- The piece forms the brim and sides of a toy figure's hat. It should show as a band clearly wider than the 8 mm blocks that it sits on.
- Datum: centre of the piece, row along x.
- It fills a 4 mm gap between block edges, or lies on one edge.
- Pegs come from either side, at any of x = 0, ±8 and ±16 mm. They are 3.4 mm long, 4.43 mm across the row and 4.0 mm along it.
- Where another piece crosses the ends, its face is at x = ±22 mm.
- In some places the back of an eye lies 8 mm from the row's centre line.
- Load: a child's fingers only. Two pegs must be enough to hold it.
- 500,000 a year, five to a figure.

Five places in the hat ask for the same thing, so one symmetrical frame with five 4.4 mm through holes serves them all, either way up. ABS, injection moulded, gives the grip and a clean visible face.

The neighbours set the outline. At 43 mm long it ends 0.5 mm before the crossing piece. At 15 mm wide it stays 0.5 mm off the eye, yet stands 3.5 mm out on each side of an 8 mm block. It is 4 mm thick to fill the gap.

Both faces are sunk by 0.8 mm inside a 1.4 mm rim, which leaves a 2.4 mm middle. Rings of 7.1 mm round the holes and a 2 mm rib along the row stay at full height, so each peg has the whole thickness to grip in. The mould parts in the middle plane, and the edges draft 1° both ways from it.

The part in build123d (millimetres):

```python
"""Hat frame."""

from math import radians, tan
from build123d import *

PITCH = 8
HOLE = 4.4
LEAD_IN = 0.3
SEAT = 2.8  # the straight part of a hole
DRAFT = 1
RING = 7.1
RIB = 2
FRAME = 4  # thickness of a frame
FRAME_WIDTH = 15
FRAME_MARGIN = 5.5
FRAME_RIM = 1.4
FRAME_RECESS = 0.8


def level(z):
    return Plane.XY.offset(z)


def row(count):
    return [(k - (count - 1) / 2) * PITCH for k in range(count)]


def bore(diameter, mouth, end, places, seat=SEAT):
    """Holes from z = mouth to z = end: a lead-in and a straight seat, with draft beyond the seat."""
    r, lead, depth = diameter / 2, min(LEAD_IN, diameter / 8), abs(end - mouth)
    if depth > seat:
        wall = [(r, lead), (r, seat), (r - (depth - seat) * tan(radians(DRAFT)), depth)]
    else:
        wall = [(r, lead), (r, depth)]
    with BuildPart() as core:
        with BuildSketch(Plane.XZ):
            Polygon((0, 0), (r + lead, 0), *wall, (0, depth), align=None)
        revolve(axis=Axis.Z)
    with Locations(*[Pos(p[0], p[1], mouth) * Rot(180 * (end < mouth), 0, 0) for p in map(tuple, places)]):
        add(core.part, mode=Mode.SUBTRACT)


count = 5

places, length = [(x, 0) for x in row(count)], (count - 1) * PITCH + 2 * FRAME_MARGIN
with BuildPart() as frame:
    with BuildSketch():
        Rectangle(length, FRAME_WIDTH)
    extrude(amount=FRAME / 2, taper=DRAFT)
    with BuildSketch(level(FRAME / 2)):
        Rectangle(length - 2 * FRAME_RIM, FRAME_WIDTH - 2 * FRAME_RIM)
        Rectangle(length, RIB, mode=Mode.SUBTRACT)
        with Locations(*places):
            Circle(RING / 2, mode=Mode.SUBTRACT)
    extrude(amount=-FRAME_RECESS, mode=Mode.SUBTRACT)
    bore(HOLE, FRAME / 2, 0, places)
    mirror(about=Plane.XY)

result = frame.part
```
